Design the body of a pneumatic three-jaw gripper: cylinder, jaw guide and frame. Datum: the axis, with z = 0 at the robot's plate.

- Flange: joint at z = 7, 96.92 mm spigot to z = 10.5; six M5 screws on a 112 mm circle from 0°.
- Same circle: two 6 mm dowels from 45°, three M8 robot bolts from 90°, entered from the jaw side.
- Piston: 95.6 mm rim sweeping z = 16 to 38, forward stop at z = 31 inside 34 mm diameter. Its 21.93 mm stem needs guiding and sealing.
- Wedge: three 15 mm arms, 28.5 mm long, sinking to z = 45.5.
- Jaws at 30°, 150°, 270°: feet 36.5 x 14.9 mm, undersides at z = 49.55, necks 19.7 mm, tops at z = 75.7.
- Cover: on the front face, three M4 screws on a 35 mm circle from 90°.
- Hoseless air: two holes in the flange, 53.5 mm from the axis at 75° and 105°; grub screws shut them when hoses are used.
- Switches: two inductive ones of 8 mm, 56 mm from the axis under the jaws at 30° and 150°; targets at z = 49.75.
- Options: M5 purge port; pressing star, its pins on a 62.5 mm circle from 90°; side plates of a dirt cover, M5 at z = 53, 26.5 mm to either side of each jaw's centreline.

Each jaw takes 1,500 N on a 50 mm finger. Air reaches 8 bar through two G1/8 side ports. Expect coolant and chips. Room: 180 mm across, 90 mm high. 400 a year.

The jaw guides and the bolt circle set this part. I use 7075-T6, turned from bar, then milled, bored and drilled, and hard anodised so that steel jaws can slide on it.

The bore is 96 mm: the 10.5 mm bolt holes leave 2.75 mm of wall beside it. A boss under the roof makes the stem's bore 14 mm long, with the seal groove in the middle, and its end is the piston's stop.

T-slots of 36.6 x 15 mm lie under 11.5 mm lips. A pocket with 19 mm arms, floor at z = 45, takes the sinking wedge. Scallops 28 mm deep let the bolt heads in from the front.

The rear air way opens into the spigot's 97 mm seat, behind the true bore. The piston's seal then crosses no hole edge on its way in, only a 20° lead. The front way runs above the roof and drops through a 4 mm hole.

The part in build123d (millimetres):

```python
"""Body."""

from math import cos, radians, sin, tan
from build123d import *

G18 = 9.73
TAP_DRILL = {3: 2.5, 4: 3.3, 5: 4.2, 8: 6.8, G18: 8.8}
CARBIDE_POINT, JIG_POINT, FLAT_POINT = 140, 118, 180  # the drills' point angles
EDGE = 0.5  # chamfer of outer edges and mouths
SEAL_LEAD_ANGLE = 20  # of a chamfer that a seal passes
BODY_D, HEIGHT, BODY_REAR = 128, 76, 7
JAW_ANGLES = (270, 150, 30)  # jaws 1, 2 and 3
FIXING_ANGLE = 90  # the first of three, midway between the jaws
BOLT_CIRCLE, FIXING_D = 112, 10.5  # for three M8 bolts on ISO 7092 washers, into the robot's adapter plate
SCALLOP_R, SCALLOP_NEAR, SCALLOP_DEPTH, SCALLOP_BLEND = 52, 45.5, 28, 3
STAR_CIRCLE, STAR_D = 62.5, 13  # bores for the pins of a pressing star
STAR_DEPTH = 28
STAR_SCREW, STAR_SCREW_L, STAR_SCREW_Z = 4, 8, HEIGHT - 8  # they would retain the star's pins; no star is fitted
SIDE_THREAD, SIDE_Y, SIDE_Z, SIDE_SPOT_D, SIDE_FACE = 5, 26.5, HEIGHT - 23, 6, 56.5  # for the side plates of a dirt cover
SIDE_THREAD_L, SIDE_DRILL_L = 8, 11
NECK_SLOT_W, FOOT_SLOT_W, FOOT_SLOT_H, LIP_T = 20, 36.6, 15, 11.5
SLOT_FLOOR = HEIGHT - LIP_T - FOOT_SLOT_H
CENTRE_D, POCKET_W, POCKET_REACH, POCKET_R, POCKET_FLOOR = 25, 19, 32, 5.5, 45  # room for the wedge
BORE_D, ROOF_Z = 96, 39
SEAT_D, SEAT_TOP, SEAT_MOUTH = 97, 15.7, 0.3  # H8 seat of the flange's spigot; the rear air way opens into it, and the X-ring passes it clear
STEM_BORE_D, BOSS_D, BOSS_Z = 22, 32, 31  # H7 bore that guides the wedge, through the roof and a boss under it
STEM_GROOVE_D = 26.5
STEM_GROOVE_W = 3.2
STEM_GROOVE_Z = (BOSS_Z + POCKET_FLOOR - STEM_GROOVE_W) / 2
PORT_SPREAD, PORT_FACE, PORT_SPOT_D = 15, 63.2, 16.5  # G1/8 to ISO 1179-1; the spot face takes a bonded seal or a 14 mm hexagon
PORTS = ((FIXING_ANGLE + PORT_SPREAD, 39), (FIXING_ANGLE - PORT_SPREAD, 16.5))  # angle and z of the ports that shut and open the jaws
AIR_WAYS = ((44, 41.7), (46, 13.8))  # the radius that each port's air way reaches, and its z
ROOF_HOLE_D = 4  # from the air way that shuts the jaws into the cylinder
PORT_THREAD_L, PORT_DRILL_L, AIR_D = 8, 12, 3
DIRECT_R = 53.5
PURGE_ANGLE, PURGE_THREAD, PURGE_Z = 164, 5, 38.5
PURGE_SPOT_D, PURGE_FACE = 10, 63.7  # shallow sealing face for an M5 fitting to ISO 16030
PURGE_THREAD_L, PURGE_DRILL_L, PURGE_RISER_R, PURGE_OUTLET_X = 6, 12.5, 52, 49
SENSOR_JAWS = ((JAW_ANGLES[1], -1), (JAW_ANGLES[2], 1))  # the jaw, and the side of its pressure screw
SENSOR_R, SENSOR_D, LEAD_SLOT_W, LEAD_SLOT_TOP = 56, 8.1, 9, 31.5
SENSOR_STOP, SENSOR_WINDOW_D = SLOT_FLOOR - 0.5, 7  # a switch pushed home stops on this shoulder, 0.75 from its target
RECESS_W, RECESS_Y, RECESS_Z = 9.5, 16.5, 38
PRESSURE_SCREW = 5
FLANGE_SCREWS = 6
FLANGE_SCREW = 5
FLANGE_THREAD_L = 11
FLANGE_DRILL_L = 14
LOCATOR_ANGLE, LOCATOR_D, LOCATOR_L, LOCATOR_OUT = 45, 6, 20, 6
LOCATOR_CORE_D, LOCATOR_HOLE_D = LOCATOR_D - 0.2, LOCATOR_D + 0.03  # the dowels pass through the flange into reamed holes of the body
LOCATOR_HOLE_L = LOCATOR_L - LOCATOR_OUT - BODY_REAR + 1
LOCATOR_DRILL_L = LOCATOR_HOLE_L + 2
GREASE_Y = 10
COVER_CIRCLE = 35
COVER_SCREW = 4
UP = (Align.CENTER, Align.CENTER, Align.MIN)
OUTWARD = (Align.MIN, Align.CENTER)
FLIP = Rot(180, 0, 0)
SEAL_SLOPE = tan(radians(SEAL_LEAD_ANGLE))
BORE_FROM = SEAT_TOP + (SEAT_D - BORE_D) / 2 / SEAL_SLOPE


def polar(radius, angle):
    return radius * cos(radians(angle)), radius * sin(radians(angle))


ROOF_HOLE, ROOF_HOLE_L = polar(AIR_WAYS[0][0], PORTS[0][0]), AIR_WAYS[0][1] + ROOF_HOLE_D / 2 - ROOF_Z


def facing(angle, out, across, z):
    """A place on the side, with its z pointing out along `angle` and its x along the gripper's axis."""
    return Rot(0, 0, angle) * Location(Plane((out, across, z), x_dir=(0, 0, 1), z_dir=(1, 0, 0)))


STAR_HOLES = [facing(angle + 180, SCALLOP_NEAR, 0, STAR_SCREW_Z) for angle in JAW_ANGLES]
SIDE_HOLES = [facing(angle, SIDE_FACE, y, SIDE_Z) for angle in JAW_ANGLES for y in (-SIDE_Y, SIDE_Y)]
PURGE_PORT = facing(PURGE_ANGLE, PURGE_FACE, 0, PURGE_Z)
PURGE_OUTLET = Vector(PURGE_OUTLET_X, GREASE_Y, SLOT_FLOOR).rotate(Axis.Z, JAW_ANGLES[1])
PURGE_RISE = PURGE_OUTLET - Vector(*polar(PURGE_RISER_R, PURGE_ANGLE), PURGE_Z)
PURGE_RISER = Location(Plane(PURGE_OUTLET, z_dir=PURGE_RISE))


def turned(profile):
    """A solid of revolution about z from its (radius, z) corners."""
    with BuildPart() as solid:
        with BuildSketch(Plane.XZ):
            Polygon(*profile, align=None)
        revolve(axis=Axis.Z)
    return solid.part


def point_length(d, point):
    return d / 2 * tan(radians(90 - point / 2))


def drilled(d, depth, mouth=None, thread=None, clear=0, point=CARBIDE_POINT):
    """The room of a hole from z = 0 down, with the drill's point, a 90 degree mouth, a thread (size, length), and `clear` of room above it."""
    top = thread[0] if thread else d
    mouth = mouth or top
    profile = [(0, clear), (mouth / 2, clear)]
    if mouth > top:
        profile += [(mouth / 2, 0)] * bool(clear) + [(top / 2, (top - mouth) / 2)]
    if thread and thread[1] < depth:
        profile += [(top / 2, -thread[1]), (d / 2, -thread[1]), (d / 2, -depth)]
    else:
        profile += [(top / 2, -depth)]
    return turned(profile + [(0, -depth - point_length(d, point))])


def tapped(size, length, depth=None, mouth=None, clear=0, point=CARBIDE_POINT):
    return drilled(TAP_DRILL[size], depth or length, mouth or size + EDGE, (size, length), clear, point)


def scallop():
    """The room of a scallop from z = 0 down, blended into the face and into its floor."""
    r, blend = SCALLOP_R, SCALLOP_BLEND
    with BuildPart() as room:
        with BuildSketch(Plane.XZ) as section:
            Polygon((0, 1), (0, -SCALLOP_DEPTH), (r, -SCALLOP_DEPTH), (r, 0), (r + 2 * blend, 0), (r + 2 * blend, 1), align=None)
            fillet(section.vertices().group_by(Axis.X)[1], blend)
        revolve(axis=Axis.Z)
    return room.part


def lead_slots():
    """The two slots in the rear rim by which the switches go in and their leads come out."""
    with BuildSketch() as slots:
        for angle, _ in SENSOR_JAWS:
            with PolarLocations(SENSOR_R, 1, angle):
                Circle(LEAD_SLOT_W / 2)
                Rectangle(BODY_D / 4, LEAD_SLOT_W, align=OUTWARD)
    return slots.sketch


outer, seat, bore, boss, stem = BODY_D / 2, SEAT_D / 2, BORE_D / 2, BOSS_D / 2, STEM_BORE_D / 2
with BuildPart() as body:
    # Spigot's seat, cylinder, boss, stem bore and ring groove
    add(turned([
        (seat + SEAT_MOUTH, BODY_REAR), (outer - EDGE / 2, BODY_REAR), (outer, BODY_REAR + EDGE / 2),
        (outer, HEIGHT - EDGE), (outer - EDGE, HEIGHT), (CENTRE_D / 2, HEIGHT), (CENTRE_D / 2, POCKET_FLOOR),
        (stem + EDGE, POCKET_FLOOR), (stem, POCKET_FLOOR - EDGE),
        (stem, STEM_GROOVE_Z + STEM_GROOVE_W), (STEM_GROOVE_D / 2, STEM_GROOVE_Z + STEM_GROOVE_W),
        (STEM_GROOVE_D / 2, STEM_GROOVE_Z), (stem, STEM_GROOVE_Z), (stem, BOSS_Z + EDGE), (stem + EDGE, BOSS_Z),
        (boss - EDGE, BOSS_Z), (boss, BOSS_Z + EDGE), (boss, ROOF_Z),
        (bore, ROOF_Z), (bore, BORE_FROM), (seat, SEAT_TOP), (seat, BODY_REAR + SEAT_MOUTH)]))

    # Scallops, fixings, and the bores of the pressing star
    with Locations((0, 0, HEIGHT)):
        with PolarLocations(SCALLOP_NEAR + SCALLOP_R, 3, FIXING_ANGLE):
            add(scallop(), mode=Mode.SUBTRACT)
        with PolarLocations(STAR_CIRCLE / 2, 3, FIXING_ANGLE):
            add(drilled(STAR_D, STAR_DEPTH, STAR_D + EDGE), mode=Mode.SUBTRACT)
        with PolarLocations(COVER_CIRCLE / 2, 3, FIXING_ANGLE):
            add(tapped(COVER_SCREW, LIP_T), mode=Mode.SUBTRACT)
    with Locations((0, 0, HEIGHT - SCALLOP_DEPTH)):
        with PolarLocations(BOLT_CIRCLE / 2, 3, FIXING_ANGLE):
            add(drilled(FIXING_D, HEIGHT - SCALLOP_DEPTH, FIXING_D + EDGE), mode=Mode.SUBTRACT)
    with Locations(*STAR_HOLES):
        add(tapped(STAR_SCREW, STAR_SCREW_L + 1, clear=1), mode=Mode.SUBTRACT)

    # T-slots, and the pocket that the wedge sinks into
    with BuildSketch(Plane.XY.offset(SLOT_FLOOR)):
        with PolarLocations(0, 3, JAW_ANGLES[0]):
            Rectangle(BODY_D, NECK_SLOT_W, align=OUTWARD)
    extrude(amount=HEIGHT, mode=Mode.SUBTRACT)
    with BuildSketch(Plane.XY.offset(SLOT_FLOOR)):
        with PolarLocations(0, 3, JAW_ANGLES[0]):
            Rectangle(BODY_D, FOOT_SLOT_W, align=OUTWARD)
    extrude(amount=FOOT_SLOT_H, mode=Mode.SUBTRACT)
    with BuildSketch(Plane.XY.offset(POCKET_FLOOR)):
        with PolarLocations(0, 3, JAW_ANGLES[0]):
            RectangleRounded(POCKET_REACH, POCKET_W, POCKET_R, align=OUTWARD)
    extrude(amount=SLOT_FLOOR - POCKET_FLOOR, mode=Mode.SUBTRACT)
    with Locations(*SIDE_HOLES):
        Cylinder(SIDE_SPOT_D / 2, SIDE_SPOT_D, align=UP, mode=Mode.SUBTRACT)
        add(tapped(SIDE_THREAD, SIDE_THREAD_L, SIDE_DRILL_L), mode=Mode.SUBTRACT)

    # Air ports, each with a way into the cylinder and a way down to the mounting face
    for (angle, z), (reach, level) in zip(PORTS, AIR_WAYS):
        with Locations(facing(angle, PORT_FACE, 0, z)):
            Cylinder(PORT_SPOT_D / 2, outer - PORT_FACE, align=UP, mode=Mode.SUBTRACT)
            add(tapped(G18, PORT_THREAD_L, PORT_DRILL_L, point=FLAT_POINT), mode=Mode.SUBTRACT)
        with Locations(facing(angle, PORT_FACE, 0, level)):
            add(drilled(AIR_D, PORT_FACE - reach), mode=Mode.SUBTRACT)
        with Locations((*polar(DIRECT_R, angle), BODY_REAR)):
            Cylinder(AIR_D / 2, z - BODY_REAR, align=UP, mode=Mode.SUBTRACT)
    with Locations(Pos(*ROOF_HOLE, ROOF_Z) * FLIP):
        add(drilled(ROOF_HOLE_D, ROOF_HOLE_L), mode=Mode.SUBTRACT)

    # Purge port, which blows into the grease groove under jaw 2
    with Locations(PURGE_PORT):
        Cylinder(PURGE_SPOT_D / 2, PURGE_SPOT_D, align=UP, mode=Mode.SUBTRACT)
        add(tapped(PURGE_THREAD, PURGE_THREAD_L, PURGE_DRILL_L), mode=Mode.SUBTRACT)
    with Locations(PURGE_RISER):
        add(drilled(AIR_D, PURGE_RISE.length, clear=1, point=JIG_POINT), mode=Mode.SUBTRACT)

    # Switch seats, each with a shoulder, a window to the target, and a recess for its pressure screw
    extrude(lead_slots(), LEAD_SLOT_TOP, mode=Mode.SUBTRACT)
    for angle, side in SENSOR_JAWS:
        with PolarLocations(SENSOR_R, 1, angle):
            Cylinder(SENSOR_D / 2, SENSOR_STOP, align=UP, mode=Mode.SUBTRACT)
            Cylinder(SENSOR_WINDOW_D / 2, SLOT_FLOOR, align=UP, mode=Mode.SUBTRACT)
        floor = facing(angle + 90 * side, RECESS_Y, -side * SENSOR_R, RECESS_Z)
        with BuildSketch(Plane(floor)):
            Circle(RECESS_W / 2)
            Rectangle(BODY_D / 4, RECESS_W, rotation=90 * side, align=OUTWARD)
        extrude(amount=outer, mode=Mode.SUBTRACT)
        with Locations(floor):
            add(tapped(PRESSURE_SCREW, RECESS_Y - 1, mouth=PRESSURE_SCREW), mode=Mode.SUBTRACT)

    # Flange screws and locating dowels
    with Locations(Pos(0, 0, BODY_REAR) * FLIP):
        with PolarLocations(BOLT_CIRCLE / 2, FLANGE_SCREWS):
            add(tapped(FLANGE_SCREW, FLANGE_THREAD_L, FLANGE_DRILL_L), mode=Mode.SUBTRACT)
        with PolarLocations(BOLT_CIRCLE / 2, 2, -LOCATOR_ANGLE):
            add(drilled(LOCATOR_CORE_D, LOCATOR_DRILL_L), mode=Mode.SUBTRACT)
            add(drilled(LOCATOR_HOLE_D, LOCATOR_HOLE_L, LOCATOR_D + 2 * EDGE, point=FLAT_POINT), mode=Mode.SUBTRACT)

result = body.part
```
